Behind the camera of a gimbal, an upright member hangs from a horizontal tube and carries the roll motor at its foot.

Datum: the roll axis where it meets the motor's mounting face.
- Roll motor, in front: four M4 threads on a 52 mm circle at 45°. Wires leave through its centre (13 mm) and through a 12 mm hole 27.5 mm above the datum.
- Tube: 25 mm across, axis 203 mm above the datum and parallel to the roll axis. It comes from the front and is fixed for good.
- Raised legs sweep past: stay below 222 mm.
- A control box hangs behind, on two M3 screws on the centre line at 72.5 and 134.5 mm.
- Accessories need two M3 threads in the right flank, at 64.5 and 111.5 mm.
- Load: camera and fork bend it with 16 N m, and twice that in a hard landing.
- Light. 60 a year.

This is a bracket in bending, with holes from front to back. Milling it from 6061-T6 plate, lying on its back, reaches nearly all of them in one set-up.

The shaft is 38 mm wide and 14 mm thick. Four square windows set on their corners, with small round holes between them, take out weight and leave a lattice. At a window about 13 mm of width remains: 32 N m on 430 mm³ is 74 MPa in a hard landing, far below the alloy's yield of about 275 MPa.

The foot is a disc 70 mm across with four 4.5 mm holes for the motor's screws, a 16 mm hole for the central wires and a 13 mm one above it. Three more holes only save weight.

At the top an eye holds the tube over 28 mm, bonded in a 25.1 mm bore and secured by an M4 cross screw. The eye is 32 mm high, so it ends at 219 mm, under the legs.

The model, in CadQuery:

```python
"""Column. It lies on its back: y runs up from the roll axis to the tube, z forward, and x to the right as seen from the front.

The origin lies on the back face; the motor's mounting face, with the brief's datum, is at z = 14."""

import math
import cadquery as cq

PITCH = {2: 0.4, 2.5: 0.45, 3: 0.5, 4: 0.7, 5: 0.8, 6.35: 1.27, 8: 1.25, 10: 1, 12: 1}
CLEAR = {2: 2.4, 2.5: 2.9, 3: 3.4, 4: 4.5, 5: 5.5, 6.35: 6.8, 8: 8.6, 12: 12.5}
LEAD_IN = 0.5
BOND = 0.1  # room for epoxy in a socket, on the diameter
PLATE = 3
Z_FLOOR = 690  # height over the ground of the aircraft's floor, from which battery and gimbal hang
LARGEST_PACK = (91, 206, 66)  # width, length and height of the largest battery, which hangs under that floor
TRAY_DROP = LARGEST_PACK[2] + 4
Z_TRAY = Z_FLOOR - PLATE - TRAY_DROP
Z_UNDER = Z_TRAY - PLATE
RAIL_DROP = 12
Z_RAIL = Z_UNDER - RAIL_DROP
RAIL_CLAMP_DROP = 13
Z_CARRIAGE = Z_RAIL - RAIL_CLAMP_DROP
ISOLATOR = 15
Z_FLOAT = Z_CARRIAGE + ISOLATOR
DRIVE_L = 56.5
MOUNT_BOLTS = 52
SHAFT_BORE = 13
LEAD_R = 27.5
LEAD_D = 12
GIMBAL_Z = 309
TUBE_D = 25
PAN_HEAD = 35.5
PAN_FLANGE = Z_FLOAT - DRIVE_L - GIMBAL_Z
PAN_TUBE_Z = PAN_FLANGE - PAN_HEAD
EYE_D = 32
EYE_L = 28
COLUMN_W = 38
COLUMN_T = 14
COLUMN_WINDOWS, COLUMN_BOLTS, LATTICE = (57, 88, 119, 150), (72.5, 134.5), 20
COLUMN_STUDS = (64.5, 111.5)  # heights of the two M3 threads for accessories, in its right flank


def polar(radius, degrees):
    return radius * math.cos(math.radians(degrees)), radius * math.sin(math.radians(degrees))


def both(points):
    return [(side * x, y) for x, y in points for side in (1, -1)]


def circle_of(diameter, first=45):
    return [polar(diameter / 2, first + 90 * k) for k in range(4)]


def tapped(body, plane, points, size, depth):
    """A blind tapped hole, sunk at the given points of the plane."""
    return (
        body.copyWorkplane(plane)
        .pushPoints(points)
        .hole(size, depth)
        .pushPoints(points)
        .hole(size - PITCH[size], depth + 2 * PITCH[size])
    )


column = (
    cq.Workplane("XY")
    .circle(MOUNT_BOLTS / 2 + 9)
    .extrude(COLUMN_T)
    .moveTo(0, PAN_TUBE_Z / 2)
    .rect(COLUMN_W, PAN_TUBE_Z)
    .extrude(COLUMN_T)
    .edges("|Z")
    .edges(cq.selectors.BoxSelector((-COLUMN_W, 10, -1), (COLUMN_W, 50, COLUMN_T + 1)))
    .fillet(12)
)

window = (
    cq.Workplane("XY")
    .rect(LATTICE, LATTICE)
    .extrude(COLUMN_T)
    .edges("|Z")
    .fillet(4.2)
    .rotate((0, 0, 0), (0, 0, 1), 45)
)
for y in COLUMN_WINDOWS:
    column = column.cut(window.translate((0, y, 0)))

column = (
    column.copyWorkplane(cq.Workplane("XY"))
    .pushPoints(both([(COLUMN_W / 2 - 7.5, (a + b) / 2) for a, b in zip(COLUMN_WINDOWS, COLUMN_WINDOWS[1:])]))
    .circle(4.5)
    .cutBlind(COLUMN_T)
    .pushPoints([(0, 0)])
    .circle((SHAFT_BORE + 3) / 2)
    .cutBlind(COLUMN_T)
    .pushPoints([polar(LEAD_R, 90)] + [polar(LEAD_R - 4, angle) for angle in (180, 270, 0)])
    .circle((LEAD_D + 1) / 2)  # for the leads; the others lighten it
    .cutBlind(COLUMN_T)
    .pushPoints(circle_of(MOUNT_BOLTS))
    .circle(CLEAR[4] / 2)
    .cutBlind(COLUMN_T)
    .pushPoints([(0, y) for y in COLUMN_BOLTS])
    .circle(CLEAR[3] / 2)
    .cutBlind(COLUMN_T)
)

eye = (
    cq.Workplane("XY", origin=(0, PAN_TUBE_Z, 0))
    .rect(COLUMN_W, EYE_D)
    .extrude(EYE_L)
    .edges("|Z")
    .fillet(10)
)
bore = cq.Workplane("XY", origin=(0, PAN_TUBE_Z, 0)).circle((TUBE_D + BOND) / 2).extrude(EYE_L)
column = (
    column.union(eye)
    .cut(bore)
    .edges("%CIRCLE")
    .edges(
        cq.selectors.BoxSelector(
            (-TUBE_D / 2 - 0.5, PAN_TUBE_Z - TUBE_D / 2 - 0.5, -1),
            (TUBE_D / 2 + 0.5, PAN_TUBE_Z + TUBE_D / 2 + 0.5, EYE_L + 1),
            boundingbox=True,
        )
    )
    .chamfer(LEAD_IN)
)

cross_bolt = (
    cq.Workplane("YZ", origin=(0, PAN_TUBE_Z, EYE_L / 2))
    .circle(CLEAR[4] / 2)
    .extrude(COLUMN_W / 2, both=True)
)
column = column.cut(cross_bolt)

flank = cq.Workplane("YZ", origin=(COLUMN_W / 2, 0, COLUMN_T / 2))
column = tapped(column, flank, [(y, 0) for y in COLUMN_STUDS], 3, 9.5)

result = column
```
